A bicycle front hub needs a spacer at each end, 100,000 a year, to pass up to 7 kN of skewer force from the fork to the bearing's inner ring and to keep spray out of the shell. From that ring's outer face (9 mm bore, 11.5 mm outside; everything beyond 11.5 mm turns), the shell's 18.5 mm mouth ends 1.5 mm out and is straight for its last 0.9 mm, and a hardened toothed ring, 18.5 mm outside, 12 mm bore and 1.7 mm thick, sits with its back 10.8 mm out. The part goes over an 8.95 mm axle stub, must stay there when the wheel is out of the fork yet come off by hand with the help of an 8.5 x 1 mm O-ring centred 4.5 mm out, and may weigh 5 g.

At 5 g steel is out: this shape would weigh about 10 g in steel and weighs under 4 g in aluminium. I take 7075-T6, because the narrow land on the inner ring carries 7,000 / 31.5 = 222 MPa. It is turned from bar in one set-up, which ties the land, bore and ring shoulder together, then anodised.

The land is 11.5 mm across and 0.7 mm high, so the rest of the cap clears the turning seal. An 18 mm rim fills the shell's mouth to within 0.25 mm. The waist is 14.5 mm, which leaves 2 mm of wall over the O-ring groove. That groove is 10.5 mm across and squeezes the cord by 22 percent on the stub.

A cone widens to an 18.5 mm collar that backs the toothed ring. The ring presses on a 12.03 mm spigot, which stops 0.2 mm short of the tooth tips. Below it the bore opens to 9.2 mm, so the ring's grip can't pinch the stub.

CAD program (CadQuery, mm):

```python
"""End cap. Z runs outward from the middle of the hub, so the bearing's outer face is at 37.5."""

import cadquery as cq

WIDTH = 100
BEARING_W = 5
INNER_LAND_D = 11.5
SHOULDER_Z = 32.5  # inner face of each bearing
BEARING_OUT_Z = SHOULDER_Z + BEARING_W
O_RING_BORE, O_RING_CORD, O_RING_Z = 8.5, 1, 42
GROOVE_D, GROOVE_W, GROOVE_CHAMFER = O_RING_BORE + 2 * O_RING_CORD, 1.4, 0.15
BOSS_END_Z = 39
LEAD_IN = 0.3  # length of the lead-ins on bore and spigot
TOOL_R = 0.2  # corners at the cap's rims
RING_D = 18.5
RING_BORE = 12
RING_T = 1.7
RING_Z = WIDTH / 2 - RING_T
CAP_BORE = 9  # slides over the stub
RELIEF_D, RELIEF_DEPTH = 9.2, 4  # keeps the stub free where the ring's grip narrows the bore
WAIST_D, WAIST_R = 14.5, 1
SHIELD_D = 18  # the rim in the shell's mouth
SHIELD_T = 0.8
COLLAR_T, CONE_LENGTH = 0.8, 1.4  # the rim behind the serrated ring
SPIGOT_D, SPIGOT_LENGTH = RING_BORE + 0.03, 1.5  # press fit in the ring, which the cap's anodising and the ring's zinc tighten by 0.025 more
CAP_LAND_D = INNER_LAND_D  # bears on the inner ring only
CAP_END_Z = RING_Z + SPIGOT_LENGTH
CAP_OUTSIDE = [
    (CAP_LAND_D / 2, BEARING_OUT_Z, 0),
    (CAP_LAND_D / 2, BOSS_END_Z - SHIELD_T, TOOL_R),
    (SHIELD_D / 2, BOSS_END_Z - SHIELD_T, TOOL_R),
    (SHIELD_D / 2, BOSS_END_Z, TOOL_R),
    (WAIST_D / 2, BOSS_END_Z, WAIST_R),
    (WAIST_D / 2, RING_Z - COLLAR_T - CONE_LENGTH, WAIST_R),
    (RING_D / 2, RING_Z - COLLAR_T, TOOL_R),
    (RING_D / 2, RING_Z, TOOL_R),
    (SPIGOT_D / 2, RING_Z, 0),
    (SPIGOT_D / 2, CAP_END_Z - LEAD_IN, 0),
    (SPIGOT_D / 2 - LEAD_IN / 2, CAP_END_Z, 0),
]
GROOVE_FLANK = [(CAP_BORE / 2, GROOVE_W / 2 + GROOVE_CHAMFER), (CAP_BORE / 2 + GROOVE_CHAMFER, GROOVE_W / 2), (GROOVE_D / 2, GROOVE_W / 2)]
CAP_INSIDE = [
    (CAP_BORE / 2 + LEAD_IN, BEARING_OUT_Z, 0),
    (CAP_BORE / 2, BEARING_OUT_Z + LEAD_IN, 0),
    *[(r, O_RING_Z - offset, 0) for r, offset in GROOVE_FLANK],
    *[(r, O_RING_Z + offset, 0) for r, offset in GROOVE_FLANK[::-1]],
    (CAP_BORE / 2, CAP_END_Z - RELIEF_DEPTH, 0),
    (RELIEF_D / 2, CAP_END_Z - RELIEF_DEPTH, 0),
    (RELIEF_D / 2, CAP_END_Z, 0),
]


def section(outside, inside):
    """The face between two rows of corners, with their radii."""
    corners = outside + inside[::-1]
    points = [(r, z) for r, z, _ in corners]
    sketch = cq.Sketch().polygon(points + points[:1])
    for r, z, radius in corners:
        if radius:
            sketch.reset().vertices(cq.selectors.NearestToPointSelector((r, z, 0))).fillet(radius)
    return sketch.reset()


cap = (
    cq.Workplane("XZ")
    .placeSketch(section(CAP_OUTSIDE, CAP_INSIDE))
    .revolve(360, (0, 0, 0), (0, 1, 0))
)

result = cap
```
